In a small servo motor the rear ball bearing fixes the shaft lengthwise, and this piece keeps its outer ring in the die-cast bracket when the shaft is pulled forwards with 59 N. The bearing is 17 mm across; taking its front face as datum, only the band between diameters 14 and 16.4 mm may be pressed, the shields and inner ring inside it must stay untouched, and the bracket's metal round the bearing starts 0.25 mm behind and is 2.75 mm thick. Two M2 x 5 screws come from behind, opposite each other at 13 mm from the axis, with their heads on the bracket's rear face; from 1 to 2.9 mm forwards the space is free to a radius of 16.4 mm, nearer than that the bracket's recess will follow this piece's outline, and 30,000 pieces are needed a year.

The screws arrive from behind, so the thread has to be in this piece. That calls for steel: S355, 2 mm thick, which gives an M2 screw five turns at 0.4 mm pitch. A 5 mm screw ends flush with its front face. At this volume the outline and centre hole are stamped; the two small holes are drilled and tapped, and the plate is then plated.

The centre hole is 14.5 mm, so the plate bears on the outer ring alone and clears the shields. The ring round it is 21 mm across. Two ears, 5.2 mm wide, reach out to the screws and end 15.6 mm from the axis, within the free space. Fillets of 2 mm join them to the ring.

The plate is flat. Because the bearing stands 0.25 mm proud of the bracket, tightening the screws presses on the bearing before the plate can touch the bracket.

The model, in FreeCAD:

```python
"""Bearing plate."""

import math

import FreeCAD as App
import Part
from FreeCAD import Vector

PLATE_D = 21
PLATE_HOLE = 14.5
PLATE_T = 2
PLATE_EAR = 2.6
PLATE_SCREW_R = 13


def plate_outline(play=0.0):
    rim, ear = PLATE_D / 2 + play, PLATE_EAR + play
    r = 2 - play

    # fillet between rim and ear, in the first quadrant
    centre = Vector(math.sqrt((rim + r) ** 2 - (ear + r) ** 2), ear + r, 0)
    on_ear = Vector(centre.x, ear, 0)
    on_rim = centre * (rim / (rim + r))
    towards = on_ear + on_rim - centre * 2
    middle = centre + towards * (r / towards.Length)

    # counterclockwise from the right ear, each half turned onto the other
    edges = []
    for s in (1, -1):
        ear_start = Vector(s * PLATE_SCREW_R, -s * ear, 0)
        ear_tip = Vector(s * (PLATE_SCREW_R + ear), 0, 0)
        ear_end = Vector(s * PLATE_SCREW_R, s * ear, 0)
        next_ear = Vector(-s * PLATE_SCREW_R, s * ear, 0)
        a, b, c = [Vector(s * p.x, s * p.y, 0) for p in (on_ear, middle, on_rim)]
        d, e, f = [Vector(-s * p.x, s * p.y, 0) for p in (on_rim, middle, on_ear)]
        edges += [
            Part.Arc(ear_start, ear_tip, ear_end).toShape(),
            Part.LineSegment(ear_end, a).toShape(),
            Part.Arc(a, b, c).toShape(),
            Part.Arc(c, Vector(0, s * rim, 0), d).toShape(),
            Part.Arc(d, e, f).toShape(),
            Part.LineSegment(f, next_ear).toShape(),
        ]
    return Part.Face(Part.Wire(edges))


plate = plate_outline().extrude(Vector(0, 0, PLATE_T))
holes = [Part.makeCylinder(PLATE_HOLE / 2, PLATE_T + 2, Vector(0, 0, -1))]
for x in (PLATE_SCREW_R, -PLATE_SCREW_R):
    holes.append(Part.makeCylinder(2 / 2, PLATE_T + 2, Vector(x, 0, -1)))  # M2
plate = plate.cut(holes)

result = plate
Part.show(result)
```
